Two parallel steel cheeks, 92 mm apart inside, join a crane's jib to a glass lifting head, and this part ties them together along the top and keeps rain off the socket below. Take the axis of the upper jib bush, 50 mm in outside diameter, as datum. The cheeks' upper edges fall forward at 25°, starting 19 mm above the datum at a point 35 mm ahead of it. A clamp screw with an 18 mm hexagon head stands 355 mm ahead and about 130 mm below, and must stay within reach of a spanner. A pane of 800 kg swung fully aside racks the cheeks with about 1.5 kN·m. Yearly need: 60.

Racking is resisted by a continuous plate between the cheeks, welded along both long sides. A flat rectangle does this, and it sheds water at the cheeks' own 25° slope. It is laser-cut from 6 mm S355 and painted with the weldment.

The width is the full 92 mm between the cheeks. The length is 310 mm. Set 35 mm ahead of the bush axis, the plate clears the bush by about 8 mm, which leaves room for the bush's weld. Its front end then stops about 29 mm short of the clamp screw's head, so a spanner still goes on.

It sits 6 to 8 mm below the cheeks' edges, which gives the long fillet welds a corner to lie in. Corner radii are 1 mm. There are no holes or folds.

The model, in OpenSCAD:

```openscad
// Adapter roof, drawn lying flat: the origin is the middle of its underside, not the bush axis, and x runs along the slope.

$fn = 96;

NECK_ARM_TUBE = [120, 90, 6, 9];
MEDIUM = 6;
CHEEK_IN = NECK_ARM_TUBE[1] / 2 + 1;
ROOF_L = 310;

module oblong(length, width, radius = 2) {
    offset(r = radius)
        square([length - 2 * radius, width - 2 * radius], center = true);
}

linear_extrude(height = MEDIUM)
    oblong(ROOF_L, 2 * CHEEK_IN, 1);
```
